Where each leg of a spraying drone enters the electronics hub, a ring-shaped gap is left that must be closed against mist. Lengths are measured up from the lower end of the leg's metal socket.

- The socket is a plain cylinder, 25 mm in diameter.
- It passes through a 28 mm hole in a thin plastic wall, concentric with it. The wall slants, so the hole's edge lies anywhere between about 19 and 35 mm.
- A cord is tied round the socket and reaches up to 14.2 mm.
- The socket is pushed up through the hole from below, and the seal must follow it in by hand.
- There is no pressure and no movement beyond vibration, but pesticide mist and rinsing are daily.
- Each craft has four such legs, which makes 800 seals a year.

The gap is only 1.5 mm wide, but its edge wanders over some 16 mm of length because the wall slants. A grommet made for a flat panel wouldn't sit there. A plain sleeve of soft foam closes it wherever the edge falls, and needs no mould. It is cut from closed-cell foam tube, which doesn't soak up liquid.

The bore is 24.5 mm, stretched half a millimetre on the socket so that it stays put. The outside is 29.5 mm. That makes the wall 2.5 mm thick, and the slight stretch hardly thins it. In the 28 mm hole the foam on each side is squeezed to 1.5 mm, by about 40%. That is enough to seal and still soft enough to push in by hand.

The sleeve is 21 mm long and sits from 15 to 36 mm. It covers the whole slanted edge and stays just clear of the cord.

The part in CadQuery (millimetres):

```python
"""Leg seal. z = 0 is its own lower end, which sits 15 mm above the socket's lower end."""

import cadquery as cq

LEG_SEAL_D = 29.5
LEG_SEAL_Z = (15, 36)
SOCKET_D = 25


def tube(d, wall, length):
    return cq.Workplane("XY").circle(d / 2).circle(d / 2 - wall).extrude(length)


result = tube(LEG_SEAL_D, (LEG_SEAL_D - SOCKET_D) / 2 + 0.25, LEG_SEAL_Z[1] - LEG_SEAL_Z[0])
```
